Fixed body of a covered slide. Datum: x from the slide's near end, y from centre, z from the 170 mm wide mounting face.

- End plates at x 12 and 1,488: M6 at y/z −57/10, −14.5/17, 36/7, 57/10.
- Two rails, 15 wide, y ±58, z 25: 24 M4 each, 60 pitch, centred on x 750.
- Steel rack, 17 square, x 167–1,167, back at y −18.46, z 30: eight M5, 125 pitch from x 229.5, y −11.46. Its 6 mm dowel hole, at x 667 on the same line, comes pilot drilled. Thrust 1.3 kN. Pinion tips reach y −4.5, down to z 28.5.
- Stops at y 32, z 12: 8 mm dowels at x 60/1,440, M6 at x 46/73/1,427/1,454. Blow 6 kN at z 38.
- Wiring, z 12, M3: x 175.5/215.5/1,125.5 at y −31.75/−39.75; x 380/620/860/1,240/1,360 at y −28.75; x 1,394.5/1,477.5 at y −35.75.
- M6 nuts anywhere along y ±72, from below.
- Cover folds above z 29, in to y ±66.5.

5–40 °C, chips. 300 a year.

The section is constant over 1,476 mm, and 300 a year pay for a die, so it is a 6063-T6 extrusion, sawn to length. T-slots, wiring channel and a hollow under each ledge come from the die. The section is about 2,560 mm², or 10.2 kg.

An extruded face isn't true enough for rails. Their seats and the rack's carry 0.5 mm of stock and are milled in one set-up, with a shoulder for each to lie against. The rack's rib stops at y −5.5, 1 mm clear of the pinion's tips, which reach below the rack.

One reamed 6 mm hole at the rack's middle takes the thrust, so steel and aluminium can grow apart both ways. It is drilled and reamed through rack and base together, with the rack screwed down against its shoulder, so it is left out when the base is milled. The floor is 6 mm thick, but 12 mm under the stops' dowels and screws, where an 8 mm dowel pressed 9 mm deep, 7.7 without the chamfers, bears with about 100 MPa at 6 kN.

The part in CadQuery (millimetres):

```python
"""Base."""

import math
import cadquery as cq

LENGTH = 1500
WIDTH = 170
SIDE = WIDTH / 2
END_T = 12
CARRIAGE_L = 290
CLOSED, CRUSH = 100, 12  # the least length of a bellows with its frames, and the stroke of a buffer
X_MIN = END_T + CLOSED + CRUSH
X_MAX = LENGTH - CARRIAGE_L - X_MIN
OVERRUN = 30  # from a limit switch to its buffer
LEAD_IN = 0.5
TAP_DRILL = {3: 2.5, 4: 3.3, 5: 4.2, 6: 5, 8: 6.8}
RUN_OUT = 3  # drilled depth under a blind thread
BASE_H, LEDGE_Y = 28, 66.5  # the ledge reaches in under the deepest folds of the bellows
GROOVE_Z, GROOVE_H, GROOVE_DEEP = 12, 5, 3
FLOOR_Z, FLOOR_T, FOOT_Y = 12, 6, 26
PAD_IN, SHOULDER_H = 47.5, 2.5
VOID, VOID_R = [(63, 11), (78, 11), (78, 24), (70, 24), (63, 17)], 1.5  # under each ledge
RIB_BACK, RIB_FRONT, RIB_SHOULDER_H = -24, -5.5, 5
SLOT_Y, SLOT_MOUTH, SLOT_W, SLOT_LIP, SLOT_H = 72, 6.5, 10.5, 3, 7.5  # T-slots for DIN 562 M6 nuts
SEAT_STOCK, DIE_R = 0.5, 0.5
END_HOLES = [(-57, 10), (-14.5, 17), (36, 7), (57, 10)]
END_THREAD = 16
RAIL_Y = 58
RAIL_Z = 25
RAIL_W = 15
RAIL_PITCH = 60
RAIL_HOLES = 24
RAIL_THREAD = 10.5
RAIL_SHOULDER = RAIL_Y - RAIL_W / 2
RAIL_XS = [LENGTH / 2 + (k - (RAIL_HOLES - 1) / 2) * RAIL_PITCH for k in range(RAIL_HOLES)]
MODULE = 1.5
TEETH = 32
TOOTH_PITCH = 5
FEED = TEETH * TOOTH_PITCH
PITCH_R = FEED / (2 * math.pi)
DRIVE_Y = 22.5
RACK_X, RACK_L, RACK_S, RACK_Z = 167, 1000, 17, 30
RACK_LINE = RACK_S - MODULE
RACK_BACK = DRIVE_Y - PITCH_R - RACK_LINE
RACK_HOLE_Y = 7
RACK_HOLE_PITCH = 125
RACK_THREAD = 11.5
RACK_HOLE_XS = [(k + 0.5) * RACK_HOLE_PITCH for k in range(RACK_L // RACK_HOLE_PITCH)]
DOWEL = 6
DOWEL_DEEP = 10
DOWEL_PRESS = 0.02
REAM_STOCK = 0.2
REAM_SHORT = 0.5
DOWEL_X = RACK_L / 2
STOP_Y = 32
STOP_SCREW_XS = (-21, -48)
STOP_THREAD = FLOOR_Z
STOP_DOWEL = 8
STOP_DOWEL_X = -34
BUFFER_L = 30
STOP_XS = (X_MIN - BUFFER_L, X_MAX + CARRIAGE_L + BUFFER_L)
CHANNEL_Y = (RIB_BACK - PAD_IN) / 2
FLAG_X = 52
FLAG_L = 48
HOME_OFFSET = 40
NEAR_TRIP, FAR_TRIP = X_MIN + OVERRUN + FLAG_X - FLAG_L / 2, X_MAX - OVERRUN + FLAG_X + FLAG_L / 2
SWITCH_XS = (NEAR_TRIP, NEAR_TRIP + HOME_OFFSET, FAR_TRIP)
SWITCH_HOLES = 8
SWITCH_HOLE_X = -6.5
CLIP_XS = (380, 620, 860, 1240, 1360)
SMALL_THREAD = FLOOR_T
BOARD_X = 1436
BOARD_HOLE_XS = (-41.5, 41.5)


def level(z):
    return cq.Workplane("XY", origin=(0, 0, z))


def tapped(part, points, size, depth):
    """Blind threads and the tap drill's holes under them."""
    part = part.pushPoints(points).hole(size, depth)
    return part.pushPoints(points).hole(TAP_DRILL[size], depth + RUN_OUT)


def lead_in(part, points, d):
    """The chamfer at the mouth of each bore that opens upward."""
    cone = cq.Solid.makeCone(d / 2 + LEAD_IN, d / 2, LEAD_IN, cq.Vector(0, 0, 0), cq.Vector(0, 0, -1))
    return part.pushPoints(points).cutEach(lambda loc: cone.moved(loc), True)


def reamed(part, points, d, depth):
    """Blind dowel holes that open upward, and the drill's holes under them."""
    part = part.pushPoints(points).hole(d - DOWEL_PRESS, depth)
    part = part.pushPoints(points).hole(d - REAM_STOCK, depth + REAM_SHORT)
    return lead_in(part, points, d)


def base_section():
    """The extrusion's outline (y, z), with stock on the seats of rails and rack."""
    def slot(y):
        half = [(SLOT_MOUTH, 0), (SLOT_MOUTH, SLOT_LIP), (SLOT_W, SLOT_LIP), (SLOT_W, SLOT_H)]
        return [(y - w / 2, z) for w, z in half] + [(y + w / 2, z) for w, z in reversed(half)]

    seat, shoulder, web = RAIL_Z + SEAT_STOCK, RAIL_SHOULDER + SEAT_STOCK, FLOOR_Z - FLOOR_T
    flank = [(SIDE, 0), (SIDE, GROOVE_Z), (SIDE - GROOVE_DEEP, GROOVE_Z), (SIDE - GROOVE_DEEP, GROOVE_Z + GROOVE_H),
             (SIDE, GROOVE_Z + GROOVE_H), (SIDE, BASE_H), (LEDGE_Y - SEAT_STOCK, BASE_H), (LEDGE_Y - SEAT_STOCK, seat),
             (shoulder, seat), (shoulder, RAIL_Z + SHOULDER_H), (PAD_IN, RAIL_Z + SHOULDER_H), (PAD_IN, FLOOR_Z)]
    rib = [(RIB_FRONT, FLOOR_Z), (RIB_FRONT, RACK_Z + SEAT_STOCK), (RACK_BACK + SEAT_STOCK, RACK_Z + SEAT_STOCK),
           (RACK_BACK + SEAT_STOCK, RACK_Z + RIB_SHOULDER_H), (RIB_BACK, RACK_Z + RIB_SHOULDER_H), (RIB_BACK, FLOOR_Z)]
    under = [*slot(-SLOT_Y), (-PAD_IN, 0), (-PAD_IN, web), (FOOT_Y, web), (FOOT_Y, 0), *slot(SLOT_Y)]
    return [*under, *flank, *rib, *[(-y, z) for y, z in reversed(flank)]]


RAIL_SCREWS = [(x, s * RAIL_Y) for s in (1, -1) for x in RAIL_XS]
RACK_SCREWS = [(RACK_X + x, RACK_BACK + RACK_HOLE_Y) for x in RACK_HOLE_XS]
RACK_DOWEL = (RACK_X + DOWEL_X, RACK_BACK + RACK_HOLE_Y)
STOP_SCREWS = [(start + way * x, STOP_Y) for start, way in zip(STOP_XS, (1, -1)) for x in STOP_SCREW_XS]
STOP_DOWELS = [(start + way * STOP_DOWEL_X, STOP_Y) for start, way in zip(STOP_XS, (1, -1))]
SWITCH_SCREWS = [(x + SWITCH_HOLE_X, CHANNEL_Y + s * SWITCH_HOLES / 2) for x in SWITCH_XS for s in (-1, 1)]
CLIP_SCREWS = [(x, CHANNEL_Y + 7) for x in CLIP_XS]
BOARD_SCREWS = [(BOARD_X + x, CHANNEL_Y) for x in BOARD_HOLE_XS]

base = (
    cq.Workplane("YZ", origin=(END_T, 0, 0))
    .polyline(base_section()).close()
    .extrude(LENGTH - 2 * END_T)
    .edges("|X").fillet(DIE_R)
)
void = cq.Workplane("YZ").polyline(VOID).close().extrude(LENGTH).edges("|X").fillet(VOID_R)
base = base.cut(void).cut(void.mirror("XZ"))

# Milled seats of the rails and the rack
seat = LEDGE_Y - RAIL_SHOULDER
for y, z, w in ((RAIL_SHOULDER, RAIL_Z, seat), (-LEDGE_Y, RAIL_Z, seat), (RACK_BACK, RACK_Z, 20)):
    base = base.cut(cq.Workplane("XY").box(LENGTH, w, 10, centered=False).translate((0, y, z)))

base = tapped(base.copyWorkplane(level(RAIL_Z)), RAIL_SCREWS, 4, RAIL_THREAD)

base = tapped(base.copyWorkplane(level(RACK_Z)), RACK_SCREWS, 5, RACK_THREAD)
base = reamed(base, [RACK_DOWEL], DOWEL, DOWEL_DEEP)

base = (
    base.copyWorkplane(level(FLOOR_Z))
    .pushPoints(STOP_SCREWS).hole(6, STOP_THREAD)
    .pushPoints(STOP_DOWELS).hole(STOP_DOWEL - DOWEL_PRESS, FLOOR_Z)
)
base = lead_in(base, STOP_DOWELS, STOP_DOWEL)
base = base.pushPoints(SWITCH_SCREWS + CLIP_SCREWS + BOARD_SCREWS).hole(3, SMALL_THREAD)

near_end = cq.Workplane("ZY", origin=(END_T, 0, 0))
far_end = cq.Workplane("YZ", origin=(LENGTH - END_T, 0, 0))
base = tapped(base.copyWorkplane(near_end), [(z, y) for y, z in END_HOLES], 6, END_THREAD)
base = tapped(base.copyWorkplane(far_end), END_HOLES, 6, END_THREAD)

result = base
```
